Job: the large gear of the first stage in a wheel drive, one per unit, 1,000 units a year.

It meshes on 63 mm centres with a motor pinion of 15 teeth, module 1.5, 20°, profile shift +0.3, running at 3,000 rpm. Tooth force is 430 N rated and 1,100 N at peak, in both directions.

It sits on a 20.01 mm shaft seat with a key 6 × 6 × 12, standing 2.5 mm proud. Depths are from the shaft's shoulder. The shoulder is at 0 and the inner ring of a ball bearing at 13, and the gear is held between them. Round that bearing stands a fixed boss, 60 across, which reaches back to depth 8.5. Inside the boss a fixed circlip lies against the bearing, at depths 11.25 to 13, and its lugs reach in to a radius of 18.3. The pocket's floor is at 16.5 and its wall is at a radius of 54.8. On the other side a fixed cover stands 1 mm from the shoulder. Fluid grease lubricates. Our shop doesn't grind teeth.

The centres fix the tooth count: 2 × 63 / 1.5 = 84, less 15, is 69. A shift of −0.3 balances the pinion's, and the gear comes out at 105.6 across.

The fixed boss stands where a plain disc would run. So I dish the gear on that side, from 32 to 82 across, down to a web 6.5 mm thick. That clears the boss by 2 mm endwise and leaves 8.4 mm of rim under the teeth. The face is 14 wide, while the hub is 13 to fit between shoulder and bearing.

It is turned from a slug of 16MnCr5, hobbed on its bore, and case-hardened. The teeth stay as hobbed, so they are cut 0.08 thin for the quench. Only the bore is ground afterwards, to 19.98, which gives a press of 0.03 on the shaft. The press keeps the gear true, and a keyway 2.8 deep backs it up when torque reverses.

The part in CadQuery (millimetres):

```python
"""First gear.

A station is a z along the shaft. The shaft's shoulder is at -51, and depths from it run towards -z, so the bearing's inner ring is at -64.
"""

import math
import cadquery as cq

PRESSURE_ANGLE = 20
BACKLASH = 0.08
FIRST_MODULE = 1.5
GEAR_TEETH = 69
FIRST_SHIFT = 0.3
BEARING_6204 = (20, 47, 14)
GEAR_KEY = (6, 12, 3.5, 2.8)
SEAT_FLOOR = -78
GEAR = (-65, -51)
GEAR_HUB_D, GEAR_RIM_D, GEAR_WEB, DISH_R = 32, 82, -57.5, 3
PRESS = 0.03
BEARING_PRESS = 0.01
COUNTER_BEARING_END = SEAT_FLOOR + BEARING_6204[2]
GEAR_HUB_START = COUNTER_BEARING_END


def polar(diameter, angle):
    return diameter / 2 * math.cos(math.radians(angle)), diameter / 2 * math.sin(math.radians(angle))


def tip_diameter(module, teeth, shift):
    return module * (teeth + 2 + 2 * shift)


COUNTER_SEAT_D = BEARING_6204[0] + BEARING_PRESS
GEAR_BORE = COUNTER_SEAT_D - PRESS
GEAR_D = tip_diameter(FIRST_MODULE, GEAR_TEETH, -FIRST_SHIFT)
FIRST_GEAR = [
    (GEAR_BORE, GEAR_HUB_START, 0.5), (GEAR_RIM_D, GEAR_HUB_START), (GEAR_RIM_D, GEAR[0], 0.5),
    (GEAR_D, GEAR[0], 0.5), (GEAR_D, GEAR[1], 0.5), (GEAR_BORE, GEAR[1], 0.5)]


def outline(section):
    """A half section as (radius, station), with its chamfers cut."""
    corners, points = [cq.Vector(p[0] / 2, p[1]) for p in section], []
    for k, (corner, p) in enumerate(zip(corners, section)):
        if len(p) > 2:
            points += [corner + (corners[(k + step) % len(corners)] - corner).normalized() * p[2] for step in (-1, 1)]
        else:
            points.append(corner)
    return [(p.x, p.y) for p in points]


def flank(module, teeth, shift, root_d, tip_d, thinning):
    """Points of an involute flank from root to tip, as (diameter, degrees from the tooth's middle)."""
    alpha = math.radians(PRESSURE_ANGLE)
    base_d = module * teeth * math.cos(alpha)
    half = (math.pi / 2 + 2 * shift * math.tan(alpha) - thinning / module) / teeth + math.tan(alpha) - alpha
    first, last = (math.sqrt(max(d / base_d, 1) ** 2 - 1) for d in (root_d, tip_d))
    rolls = [first + (last - first) * k / 4 for k in range(5)]
    return [(base_d * math.hypot(1, t), math.degrees(half - t + math.atan(t))) for t in rolls]


def toothed(workplane, module, teeth, shift, tip_d, thinning=BACKLASH):
    """The outline of a spur gear, with a tooth on +x."""
    root_d = module * (teeth - 2.5 + 2 * shift)
    points, pitch = flank(module, teeth, shift, root_d, tip_d, thinning), 360 / teeth
    foot, top = points[0][1], points[-1][1]
    wire = workplane.moveTo(*polar(root_d, -foot))
    for k in range(teeth):
        middle = k * pitch
        wire = (
            wire
            .spline([polar(d, middle - a) for d, a in points[1:]], includeCurrent=True)
            .threePointArc(polar(tip_d, middle), polar(tip_d, middle + top))
            .spline([polar(d, middle + a) for d, a in points[-2::-1]], includeCurrent=True)
            .threePointArc(polar(root_d, middle + pitch / 2), polar(root_d, middle + pitch - foot))
        )
    return wire.close()


blank = cq.Workplane("XZ").polyline(outline(FIRST_GEAR)).close().revolve(360, (0, 0, 0), (0, 1, 0))

dish = (
    cq.Workplane("XY", origin=(0, 0, GEAR_HUB_START))
    .circle(GEAR_RIM_D / 2)
    .circle(GEAR_HUB_D / 2)
    .extrude(GEAR_WEB - GEAR_HUB_START)
    .faces(">Z").edges().fillet(DISH_R)
)

# The teeth stand a little proud of the blank, which gives them their tips.
teeth = toothed(
    cq.Workplane("XY", origin=(0, 0, GEAR[0])), FIRST_MODULE, GEAR_TEETH, -FIRST_SHIFT, tip_d=GEAR_D + 0.2
).extrude(GEAR[1] - GEAR[0])

hub_keyway = cq.Workplane("XY", origin=(0, 0, GEAR[0])).box(
    BEARING_6204[0] / 2 + GEAR_KEY[3], GEAR_KEY[0], GEAR[1] - GEAR[0], centered=(False, True, False))

result = blank.cut(dish).intersect(teeth).cut(hub_keyway)
```
